A camera drone's folding arm turns on a fixed post between two cheeks; this part is the removable lower cheek. Heights are from the ground, s runs from the hinge axis along the open arm, and t toward its folding side. The post ends at height 29.0, 3.7 mm across, with a 1.3 mm bore from 33.0 to 38.7 and a 1.8 mm clearance hole below it; the shoulder is 18.2 mm wide with its rim at 29.5, and a lower shell with its floor at 27.7 closes it behind s = -14.15. The arm's underside, at 29.6, has a 6.3 mm hole on the axis, beside which five wires of up to 0.8 mm leave for the shoulder; as the arm turns 135° they stay out of the sector from 110° to 195°, measured from s toward t. A knock presses a stop block (s -7 to -4, t -8.5 to -5.6) toward the shoulder with 220 N. We need 200,000 a year.

The cover must carry the arm, hold the post's foot and still let wires through. I make it a shallow ABS dish, injection moulded, with 1.2 mm walls and its end open toward the shoulder. That leaves 1.9 mm under the arm for the wires.

The arm rests on the dish's rim and on an inner arc at 5.1 to 6.3 mm radius. The arc fills only the sector that the wires never enter. A smooth boss on the axis takes the post's tip in a 3.8 mm bore, and a 1.7 x 10 screw from below pulls the cover onto it.

The 220 N would bend the stop block away from the post. A lug therefore rises 2.5 mm above the rim, about 0.1 mm behind the block, and ties it to the post's foot. At the open end a 4 mm wide tab reaches 1.85 mm over the lower shell's floor, which shuts it in. The lower edge is rounded by 1.1 mm.

The model, in OpenSCAD:

```openscad
// Fork cover A. The fork's lower cheek. The wires pass under the arm's root through its hollow, and wind round its smooth boss.

$fn = 96;
eps = 0.1;

WALL = 1.2;  // this cover and the shoulder
RIB = 1.0;
DRAFT = tan(1);
FINE_DRAFT = tan(0.6);  // bosses, ribs and bores
CLEARANCE = 1.9;  // the larger tapping screw
HEAD_WELL = 3.7;  // well for the head
LEAD = 0.3;  // the least lead-in of a pin or a hole
SPLIT = 29.5;
FORK_R = 9.1;
FORK_LOW = 26.5;
FORK_EDGE = 1.1;
FORK_LENGTH = 46;
FORK_FLARE = 0.5;
FORK_CORNER = FORK_R - 0.15;
COVER_END = -14;
POST_TIP = 3.7;
POST_FOOT = 29;
REST_ARC = [110, 195];  // where the cover carries the arm's root: the wires never come there
HEEL = -4;
STOP_T = -5.6;
STOP_LENGTH = 3;
ROOT_R = 6.3;
ARM_LOW = 29.6;

floor_z = FORK_LOW + WALL;
boss_top = ARM_LOW + RIB;
post_hole = POST_TIP + 0.1;

// A round boss, or the core pin of a hole: d across at its tip, and growing toward its root.
module peg(d, tip, root, draft = FINE_DRAFT) {
    h = abs(root - tip);
    wide = d + 2 * h * draft;
    translate([0, 0, min(tip, root)])
        cylinder(h = h, d1 = root < tip ? wide : d, d2 = root < tip ? d : wide);
}

module block(x0, x1, y0, y1, z0, z1) {
    translate([x0, y0, z0]) cube([x1 - x0, y1 - y0, z1 - z0]);
}

// The fork's flared outline, with the section of its rounded corners all along its rim.
module fork(section) {
    flare = atan(FORK_FLARE / (FORK_LENGTH + FORK_R));
    hull()
        for (x = [FORK_R - FORK_CORNER, -FORK_LENGTH], side = [-1, 1])
            translate([x, side * (FORK_R + (FORK_R - x) * tan(flare) - FORK_CORNER / cos(flare)), 0])
                rotate_extrude() polygon(section);
}

module fork_outside() {
    slope = 2 * DRAFT;
    lean = atan(slope);
    edge_z = FORK_LOW + FORK_EDGE;
    edge_r = FORK_CORNER - (SPLIT - edge_z) * slope - FORK_EDGE / cos(lean);
    steps = 16;
    fork(concat(
        [[0, FORK_LOW]],
        [for (i = [0 : steps])
            let (a = -90 + (90 - lean) * i / steps)
            [edge_r + FORK_EDGE * cos(a), edge_z + FORK_EDGE * sin(a)]],
        [[FORK_CORNER, SPLIT], [0, SPLIT]]
    ));
}

module fork_hollow() {
    r = FORK_CORNER - WALL;
    fork([
        [0, floor_z],
        [r - (SPLIT - FORK_LOW) * 2 * DRAFT, floor_z],
        [r, SPLIT + WALL],
        [0, SPLIT + WALL]
    ]);
}

module cover_body() {
    difference() {
        intersection() {
            fork_outside();
            block(COVER_END, 12, -12, 12, 20, 35);
        }
        fork_hollow();
    }
}

// the arm rests on this arc and on the rim
module rest() {
    rotate([0, 0, REST_ARC[0]])
        rotate_extrude(angle = REST_ARC[1] - REST_ARC[0])
            translate([ROOT_R - WALL, floor_z - eps])
                square([WALL, SPLIT - floor_z + eps]);
}

// a tab that the lower shell shuts in
module tab() {
    translate([0, 5, 0]) rotate([90, 0, 0]) linear_extrude(4)
        polygon([
            [COVER_END + 2, floor_z - eps],
            [COVER_END + 2, floor_z + 0.1 + WALL],
            [COVER_END - 2, floor_z + 0.1 + WALL],
            [COVER_END - 2, floor_z + 0.1],
            [COVER_END, floor_z + 0.1],
            [COVER_END, floor_z - eps]
        ]);
}

// it hooks behind the stop, which ties the post's foot to the shoulder
module lug() {
    x0 = COVER_END + 2.5;
    x1 = HEEL - STOP_LENGTH - 0.12;
    block(x0, x1, -FORK_R + WALL / 2, STOP_T - 0.3, floor_z - eps, SPLIT);
    block(x0, x1, -FORK_R + WALL + 0.1, STOP_T - 0.3, floor_z - eps, SPLIT + 2.5);
}

difference() {
    union() {
        cover_body();
        rest();
        peg(HEAD_WELL + 2 * RIB, boss_top, floor_z - eps);
        tab();
        lug();
    }

    // the post's socket and its lead-in
    peg(post_hole, POST_FOOT, boss_top + 1, 0);
    peg(post_hole - 0.2, boss_top - LEAD - 0.1, boss_top + 0.05, 1);

    // The well for a screw's head, and the hole from there up
    peg(HEAD_WELL, POST_FOOT - RIB, FORK_LOW - 1);
    peg(CLEARANCE, SPLIT, POST_FOOT - RIB - eps, 0);
}
```
